Design the back and roof of a steel box that hangs on a busway; 1,500 a year. Measure x from the cable end, y inward from the back's outer face, z from the underside.

- End panels: outer faces at x 0 and 480, filling y 1.5 to 230 and z 3 to 240.5, with 20 mm flanges at the front. A separate floor lies at z 1.5 to 3. All are welded on.
- Busway rail: face at y -5, z 37 to 212. Its opening runs from x 300 past the end, z 68 to 188.
- Live jaws pass out at x 341 to 442, z 91 to 163; keep 15 mm away.
- Ground bolts: M8 at x 323, z 229; M6 at x 323, z 202.
- A hook's two 6 mm dimples locate at x 258.5, z 212 and 228.
- An end hook is welded to the jaw end's panel. Its tongue, at x 465 to 483 and z 198 to 212, drops behind the rail's top fold and keeps the box from moving off the rail.

The box swings in about the rail's top. Its jaw end then tries to rise with 210 N, which the opening's top edge must resist. Our brake cannot form a third deep side.

Back and roof are one 1.5 mm S235 sheet, turret punched, bent, and powder coated after welding. A 20 mm flange at the bottom takes the floor, and another stiffens the roof's front edge. The front flange is cut back 21 mm at both ends for the end panels' flanges.

The window is open at the jaw end, so its upper and lower edges can be bent outward from the same sheet. The upper lip slopes 45 degrees and is 12 mm long. It follows the swing and catches under the opening's top edge over a length of 162 mm. At 45 degrees the 210 N also pushes the box off the rail with up to 210 N, which the end hook's tongue takes. The lower rim stands 5 mm proud and bears on the rail's face. A pressed stop, also 5 mm high, does the same at x 219, so the box sits square on the rail. Reliefs of 3 mm end the bends cleanly.

The holes are 9 mm for the M8 bolt, and 6.6 mm for the M6 and the dimples. The M8 bolt clamps the ground contact to the back's inner face, which must earth the box. A full coat would insulate that joint, so a 20 mm circle round the M8 hole is masked on the inner face before coating. It leaves bare steel 1 mm past the joint's 18 mm washer all round.

The model, in build123d:

```python
"""Body."""

from math import cos, radians, sin
from build123d import *

LENGTH, DEPTH, HEIGHT = 480, 230, 242
T = 1.5  # sheet of the box, and its inside bend radius
LAP = 20  # flanges
WINDOW_X, WINDOW_LOW, WINDOW_TOP, WINDOW_R = 300, 63, 191, 15
LIP_Z, LIP_L, LIP_SLOPE, RIM_Z, RELIEF = 192, 12, 45, 65, 3
STOP_AT, STOP_W, STOP_L, STOP_R, STOP_H = (219, 41), 8, 16, 3, 5
HOOK_X = 241.5
HOOK_Z = 212
DIMPLES = [(17, 0), (17, 16)]
GROUND_X = 323
GROUND_BOLT_Z = 229
GROUND_SCREW_Z = 202
CLEAR = {6: 6.6, 8: 9}


def step(point, length, angle):
    return point[0] + length * cos(radians(angle)), point[1] + length * sin(radians(angle))


def at_y(y):
    """Sketch plane in x and z; it faces the busway."""
    return Plane.XZ.offset(-y)


def span(x0, x1, y0, y1, r=0):
    """Rectangle between two pairs of sides."""
    with BuildSketch() as sketch:
        with Locations(((x0 + x1) / 2, (y0 + y1) / 2)):
            Rectangle(abs(x1 - x0), abs(y1 - y0))
        if r:
            fillet(sketch.vertices(), r)
    return sketch.sketch


def bent(path, t, r):
    """Section of bent sheet about its middle line, with inside radius r."""
    with BuildSketch() as sketch:
        with BuildLine():
            FilletPolyline(*path, radius=r + t / 2)
        trace(line_width=t)
    return sketch.sketch


# Back and roof. A full U would strike the brake's ram, so the floor laps on a flange
mid, lip_x = T / 2, WINDOW_X + WINDOW_R + RELIEF
with BuildPart() as part:
    with BuildSketch(Plane.YZ):
        add(bent([(LAP, mid), (mid, mid), (mid, HEIGHT - mid), (DEPTH - mid, HEIGHT - mid), (DEPTH - mid, HEIGHT - LAP)], T, T))
    extrude(amount=LENGTH)
    with BuildSketch(at_y(DEPTH)):  # room for the end panels' flanges
        add([span(x, x + LAP + 1, 0, HEIGHT) for x in (0, LENGTH - LAP - 1)])
    extrude(amount=2 * T, mode=Mode.SUBTRACT)
    with BuildSketch(at_y(T)):  # window, reliefs for its lip and rim, holes
        add(span(WINDOW_X, LENGTH + WINDOW_R, WINDOW_LOW, WINDOW_TOP, WINDOW_R))
        add(span(lip_x - RELIEF, LENGTH, WINDOW_LOW - RELIEF, WINDOW_TOP + RELIEF))
        with Locations((GROUND_X, GROUND_BOLT_Z)):  # the inner face is masked from the coat 20 wide round it, to earth the box
            Circle(CLEAR[8] / 2)
        with Locations((GROUND_X, GROUND_SCREW_Z), *[(HOOK_X + x, HOOK_Z + z) for x, z in DIMPLES]):
            Circle(CLEAR[6] / 2)
    extrude(amount=T, mode=Mode.SUBTRACT)
    # The sloping lip swings under the top edge of the busway's opening. Backed by the end hook's tongue, it holds the jaw end down
    with BuildSketch(Plane.YZ.offset(lip_x)):
        add(bent([(mid, WINDOW_TOP + RELIEF), (mid, LIP_Z), step((mid, LIP_Z), LIP_L, 180 + LIP_SLOPE)], T, T))
        add(bent([(mid, WINDOW_LOW - RELIEF), (mid, RIM_Z), (-STOP_H, RIM_Z)], T, T))  # the rim bears on the rail
    extrude(amount=LENGTH - lip_x)
    for y, mode in ((0, Mode.ADD), (T, Mode.SUBTRACT)):  # pressed stop that bears on the rail
        with BuildSketch(at_y(y)):
            with Locations(STOP_AT):
                RectangleRounded(STOP_W + 2 * STOP_H, STOP_L + 2 * STOP_H, STOP_R + STOP_H)
        extrude(amount=STOP_H, taper=45, mode=mode)

result = part.part
```
